Liquid spilled on our robot's base can come through a 0.6 mm seam in the lid, and that seam crosses above the mains power supply. Please design something that keeps the drips off the supply and its terminals.

The supply stands on the base plate: 30 mm wide, 159 mm long, 97 mm high. One long side is closed and has two M3 threads, 5.5 mm deep, 48.5 mm above the plate and 39 mm either side of the middle. The other long side has the air slots and, at one end, the terminals; wires and air need it open. The lid's lowest part is 116 mm above the plate, and 24 mm is free beside the closed side. Near the terminal end the base's wall slants in: 21 mm is left at that end, and a millimetre less for each millimetre beyond it. A block with screws, 17 mm high in all, stands on the plate from 5 mm past that end, in line with the closed side. The part carries nothing but itself. We build 150 robots a year.

Water has to be caught above the supply and led down the side that has no openings. One sheet with one fold does both: a roof, and a leg screwed to the closed side.

The roof falls 5° toward that side. It starts about 6 mm above the supply and tops out at 108 mm, 8 mm under the lid's lowest part. It reaches 6 mm past the terminal side, and at 174 mm long it overhangs each end by 7.5 mm. The slotted side stays open for air and wires.

The material is 1.52 mm 5052-H32, laser-cut and folded, and left bare since it is hidden and does not rust. Two 3.4 mm holes match the supply's threads. An M3 x 6 screw enters them by 4.5 mm, short of their 5.5 mm depth.

The model, in OpenSCAD:

```openscad
/* Drip shield. */

$fn = 96;

eps = 0.01;

CLEARANCE_3 = 3.4;
SKIN = 1.52;
SUPPLY_SIZE = [30, 159, 97];
SUPPLY_SIDE_HOLES = [-39, 39];
SHIELD_L = 174;
SHIELD_FOOT = 18;
SHIELD_H = 104;
SHIELD_ROOF = 37;
SHIELD_FALL = 5;  // its roof falls so many degrees toward the leg

SHIELD_X = (SUPPLY_SIZE[0] + SKIN) / 2;
SHIELD_EAVE = [SHIELD_X - SHIELD_ROOF, SHIELD_H + SHIELD_ROOF * tan(SHIELD_FALL)];
SHIELD_SCREWS = [for (y = SUPPLY_SIDE_HOLES) [SUPPLY_SIZE[0] / 2, y, SUPPLY_SIZE[2] / 2]];

BEND_ANGLE = 90 - SHIELD_FALL;
BEND_R = SKIN + SKIN / 2;  // to the middle of the sheet
BEND_CENTRE = [SHIELD_X - BEND_R, SHIELD_H - BEND_R * tan(BEND_ANGLE / 2)];
BEND_STEPS = 24;

function polar(r, a) = r * [cos(a), sin(a)];

// One face of the sheet, from foot to eave, at a distance outward from its middle line.
function face_line(out) = [
    [SHIELD_X + out, SHIELD_FOOT],
    for (i = [0 : BEND_STEPS]) BEND_CENTRE + polar(BEND_R + out, BEND_ANGLE * i / BEND_STEPS),
    SHIELD_EAVE + polar(out, BEND_ANGLE)
];

function reversed(points) = [for (i = [len(points) - 1 : -1 : 0]) points[i]];

// The section of the folded sheet.
module folded() {
    polygon(concat(face_line(SKIN / 2), reversed(face_line(-SKIN / 2))));
}

module drill(points, d, depth) {
    for (p = points)
        translate(p - [eps, 0, 0])
            rotate([0, 90, 0])
                cylinder(d = d, h = depth + 2 * eps);
}

difference() {
    rotate([90, 0, 0])
        linear_extrude(height = SHIELD_L, center = true)
            folded();
    drill(SHIELD_SCREWS, CLEARANCE_3, SKIN);
}
```
